The magnet body of a 24 V holding brake pulls an armature back against springs. Pole face at z = 0, z rearward, mm.

- Armature: 110 diameter, 0.2 ahead of the pole face.
- Six springs: 10 diameter, 25.9 long free, 49 N/mm, on a 96 circle at 0° and every 60°; 230 N each with the brake closed.
- Brake plate: three M5 screws into the pole face, on 96 at 90°, 210°, 330°.
- Motor casting: seat at z = 26, three M5 from behind on 96 at 30°, 150°, 270°; pilot 59.9 diameter, 1.8 high.
- Taped coil: 55.6 inside, 82.4 outside, 14.8 long; two 1.6 leads to the rear.
- Shaft 30. The bearing behind, inner ring 33.6 outside, should come off with this part in service.
- Motor leads pass outside 57 radius.
- 41 N m; 118 °C; 3,000 a year.

The body is the magnet's iron, so it is solid mild steel, turned from a slug; window, pockets and holes are milled and drilled.

The coil lies in a ring window, 55 to 83 mm diameter and 15.5 mm deep. Behind it, past the 2 mm pilot recess, 8.5 mm of floor remain. That gives the flux 2π × 27.5 × 8.5 = 1,470 mm², close to the inner pole's 1,600 mm².

A spring gives 230 N when squeezed by 4.7 mm, to 21.2 mm. With the 0.2 mm gap that makes the pockets 21 mm deep. They are 11 mm wide and leave 1 mm of wall to the window and 1.5 mm to the rim, so 110 mm is about as small as the outside can be. It clears the motor leads by 2 mm.

The 31.5 mm bore clears the shaft by 0.75 mm, yet catches the bearing's inner ring and draws it off.

The part in FreeCAD (millimetres):

```python
"""Brake body."""

import FreeCAD as App
import Part
from FreeCAD import Vector
from math import cos, radians, sin

LEAD_IN = 0.5
PITCH = {3: 0.5, 4: 0.7, 5: 0.8, 6: 1, 12: 1.75}
TAP_RUN_OUT = 3
FORWARD = App.Rotation(Vector(0, 1, 0), 180)
BRAKE_D = 110
BRAKE_BORE = 31.5
BRAKE_L = 26
BRAKE_PILOT_D, BRAKE_PILOT_L = 60, 2
WINDOW_ID = 55
WINDOW_OD = 83
WINDOW_DEPTH = 15.5
BRAKE_CIRCLE = 96
BRAKE_TAP_DEPTH = 13
SPACER_ANGLES, MOUNT_ANGLES, SPRING_ANGLES = [90, 210, 330], [30, 150, 270], range(0, 360, 60)
SPRING_POCKET_D = 11
SPRING_POCKET = 21
BRAKE_LEAD_R, BRAKE_LEAD_ANGLES, BRAKE_LEAD_HOLE = 39, (65, 71), 2.5


def polar(r, angle):
    return r * cos(radians(angle)), r * sin(radians(angle))


def tapped_hole(d, depth):
    """A metric thread down from z = 0, and the tap drill's hole below it."""
    drill = (d - PITCH[d]) / 2
    thread = Part.makeCylinder(d / 2, depth, Vector(0, 0, -depth))
    run_out = Part.makeCylinder(drill, TAP_RUN_OUT, Vector(0, 0, -depth - TAP_RUN_OUT))
    return thread.fuse(run_out).removeSplitter()


def on_brake_circle(angles):
    return [polar(BRAKE_CIRCLE / 2, a) for a in angles]


def make_brake_body():
    """The magnet pot; z = 0 is its pole face."""
    a, b, pilot, c = BRAKE_BORE / 2, BRAKE_D / 2, BRAKE_PILOT_D / 2, LEAD_IN
    body = Part.makeCylinder(b, BRAKE_L)
    body = body.cut(Part.makeCylinder(a, BRAKE_L))
    body = body.cut(Part.makeCylinder(pilot, BRAKE_PILOT_L, Vector(0, 0, BRAKE_L - BRAKE_PILOT_L)))

    # both outer rims and the mouth of the pilot
    rims = [e for e in body.Edges if isinstance(e.Curve, Part.Circle)
            and (abs(e.Curve.Radius - b) < 1e-4
                 or (abs(e.Curve.Radius - pilot) < 1e-4 and abs(e.Curve.Center.z - BRAKE_L) < 1e-4))]
    body = body.makeChamfer(c, rims)

    window = Part.makeCylinder(WINDOW_OD / 2, WINDOW_DEPTH).cut(Part.makeCylinder(WINDOW_ID / 2, WINDOW_DEPTH))
    body = body.cut(window)

    for points, d, depth in ((on_brake_circle(SPRING_ANGLES), SPRING_POCKET_D, SPRING_POCKET),
                             ([polar(BRAKE_LEAD_R, angle) for angle in BRAKE_LEAD_ANGLES], BRAKE_LEAD_HOLE, BRAKE_L)):
        for x, y in points:
            body = body.cut(Part.makeCylinder(d / 2, depth, Vector(x, y, 0)))

    hole = tapped_hole(5, BRAKE_TAP_DEPTH)
    for x, y in on_brake_circle(SPACER_ANGLES):
        body = body.cut(hole.transformed(App.Placement(Vector(x, y, 0), FORWARD).toMatrix()))
    for x, y in on_brake_circle(MOUNT_ANGLES):
        body = body.cut(hole.translated(Vector(x, y, BRAKE_L)))
    return body.removeSplitter()


result = make_brake_body()
Part.show(result)
```
